- Frames the left drive wheel in a mower's hood and closes the hood's side there.
- Datum: lawn level under the middle of the drive axle; x forward, y left, z up.
- Wheel: 240 mm across, axis at x 0, z 120, from y 211 to 253. The hood, and this part with it, can shift 7.9 mm forward or back and sink 1.4 mm as it does; it must never touch the wheel.
- Screw points, all for 4.2 mm screws driven upward: roof bosses at (128, 208) and (-110, 192), z 222; tail boss at (-136, 208), z 140; front skirt boss at (172, 251.5), z 111.
- The hood may not pass y 300.
- Sun, hedges and wet grass; no paint.
- 20,000 a year.

The opening comes from the wheel and the hood's float. Its radius is 132 mm, centred close to the axle. That leaves 9 mm over the wheel at rest and about 3 mm at the worst point when the hood is pushed fully forward.

Round the opening runs a band 11 mm wide. Behind it the shell goes inward to y 222 with 3 mm walls, which gives the thin arch its stiffness. ASA keeps its colour in the sun.

The mould opens along the axle, because the shell behind the opening runs that way. Upright screw holes would then need slides. Instead, each screw point is a shelf along y with a slot that is open at its end, so the same draw forms it. Three slots open inward and one outward, so together the screws hold the part in place sideways.

The outer face leans 1.7° inward to the tail, and its outer edge is rounded by 3 mm so that twigs slide off.

The model, in build123d:

```python
"""Left arch."""

import math
from build123d import *

SUB, AND = Mode.SUBTRACT, Mode.INTERSECT


def tan(degrees):
    return math.tan(math.radians(degrees))


def shifted(points, by):
    """An anticlockwise outline of (x, y, corner radius), moved outward."""
    out = []
    for a, p, b in zip([points[-1], *points], points, [*points[1:], points[0]]):
        u, v = Vector(p[0] - a[0], p[1] - a[1]).normalized(), Vector(b[0] - p[0], b[1] - p[1]).normalized()
        step = Vector(u.Y + v.Y, -u.X - v.X) * (by / (1 + u.dot(v)))
        radius = p[2] if len(p) > 2 else 0
        out.append((p[0] + step.X, p[1] + step.Y, max(radius + math.copysign(1, u.cross(v).Z) * by, 0.3) if radius else 0))
    return out


def outline(points, by=0.0, z=0.0):
    """The closed wire through (x, y, corner radius), moved outward by some millimetres, at a height."""
    turn = sum(a[0] * b[1] - b[0] * a[1] for a, b in zip(points, [*points[1:], points[0]]))
    points = shifted(points if turn > 0 else points[::-1], by)
    corners = []
    for a, p, b in zip([points[-1], *points], points, [*points[1:], points[0]]):
        here = Vector(p[0], p[1], z)
        u, v = (Vector(q[0] - p[0], q[1] - p[1]).normalized() for q in (a, b))
        half = math.radians(u.get_angle(v) / 2)
        back = p[2] / math.tan(half)
        corners.append((here + u * back, here + (u + v).normalized() * (p[2] / math.sin(half) - p[2]), here + v * back) if p[2] else (here, None, here))
    edges = []
    for (start, middle, end), following in zip(corners, [*corners[1:], corners[0]]):
        edges += [Edge.make_three_point_arc(start, middle, end)] if middle is not None else []
        edges += [Edge.make_line(end, following[0])] if (following[0] - end).length > 1e-6 else []
    return Wire(edges)


def prism(points, z0, z1, draft=0.0, by=0.0):
    """An outline drawn from z0 to z1; it narrows toward z1 by the draft, in degrees."""
    if not draft:
        return Solid.extrude(Face(outline(points, by, z0)), (0, 0, z1 - z0))
    return Solid.make_loft([outline(points, by, z0), outline(points, by - abs(z1 - z0) * tan(draft), z1)], ruled=True)


def across(points, y0=-400, y1=400, by=0.0, draft=0.0):
    """A side-view outline of (x, z, corner radius), drawn across from y0 to y1."""
    return prism(points, -y0, -y1, draft, by).transform_shape(Plane.XZ.reverse_transform)


def oblong(x0, x1, y0, y1, r=0):
    return [(x0, y0, r), (x1, y0, r), (x1, y1, r), (x0, y1, r)]


def block(x0, x1, y0, y1, z0, z1, draft=0.0, r=0):
    return prism(oblong(min(x0, x1), max(x0, x1), min(y0, y1), max(y0, y1), r), z0, z1, draft)


CLEAR = 4.6
WALL = 3.0  # walls
SKIRT_LOW = 57
SKIRT_SEAT = 111
ARCH = [(157.5, 40), (126, 260, 143), (-138, 260, 143), (-146, 40)]  # side view, at the face
ARCH_IN, ARCH_OUT, ARCH_BAND, ARCH_DRAFT, ARCH_TAPER = 222, 262.5, 11, 3, 1.7
TAIL_LOW = 75
ARCH_BOSSES, ARCH_SEAT = [(128, 208), (-110, 192)], 222
HEEL_BOSS, HEEL_SEAT = (-136, 208), 140  # the rear cover holds each arch's rear leg
SKIRT_BOSSES = [(172, 251.5), (275, 248), (326, 242)]


def arch_form(side, by=0.0, start=ARCH_IN, end=280):
    """The wheel arch's outside, which narrows toward its face."""
    return across(ARCH, side * start, side * end, by + (ARCH_OUT - start) * tan(ARCH_DRAFT), ARCH_DRAFT)


def arch_face(inset=0.0):
    """All that lies inside the left arch's face, which tapers toward the tail."""
    return block(-400, 400, -200, -inset, 0, 400).rotate(Axis.Z, ARCH_TAPER).translate((150, ARCH_OUT, 0))


def shelf(x0, x1, root, tip, y, top):
    """A drafted shelf along y."""
    return across(oblong(x0, x1, top - 3, top), root, tip, abs(y - root) * tan(0.55) - 0.03, 0.55)


with BuildPart() as p:
    add(arch_form(1))
    add(arch_face(), mode=AND)
    fillet(max(p.faces().filter_by(GeomType.PLANE), key=lambda f: f.center().Y * (f.normal_at().Y > 0.9)).edges().filter_by(lambda e: e.center().Z > 50), 3)
    # webs and shelves for the shell's bosses, and a shelf for the skirt's
    add([across([(108, 200), (140, ARCH_SEAT - 3), (140, ARCH_SEAT), (92, ARCH_SEAT)], ARCH_IN, ARCH_IN + 3), across([(-106, 208), (-117, ARCH_SEAT - 3), (-117, ARCH_SEAT), (-92, ARCH_SEAT)], ARCH_IN, ARCH_IN + 3)])
    add([shelf(118, 140, ARCH_IN + 1, 200, ARCH_BOSSES[0][1], ARCH_SEAT), shelf(-116.5, -101, ARCH_IN + 1, 184, ARCH_BOSSES[1][1], ARCH_SEAT), shelf(146, 181, ARCH_IN, 255.5, SKIRT_BOSSES[0][1], SKIRT_SEAT)])
    add([arch_form(1, -WALL, ARCH_IN - 1) & arch_face(WALL), across(ARCH, 230, 280, -ARCH_BAND), across(oblong(0, 200, 0, SKIRT_LOW + 1), 200, 300, draft=-1), across(oblong(-200, 10, -5, TAIL_LOW - 1), 200, 300, draft=-1)], mode=SUB)
    add([block(x - CLEAR / 2, x + CLEAR / 2, y + CLEAR / 2, y - 20, ARCH_SEAT - 4, ARCH_SEAT + 1, r=2.2) for x, y in ARCH_BOSSES], mode=SUB)
    x, y = HEEL_BOSS
    add((shelf(x - 6.3, x + 6, ARCH_OUT, y - 6, y, HEEL_SEAT) & arch_face(WALL / 2)) - block(x - CLEAR / 2, x + CLEAR / 2, y + CLEAR / 2, y - 20, HEEL_SEAT - 4, HEEL_SEAT + 1, r=2.2))
    x, y = SKIRT_BOSSES[0]
    add(block(x - CLEAR / 2, x + CLEAR / 2, y - CLEAR / 2, y + 20, SKIRT_SEAT - 4, SKIRT_SEAT + 1, r=2.2), mode=SUB)

result = p.part
```
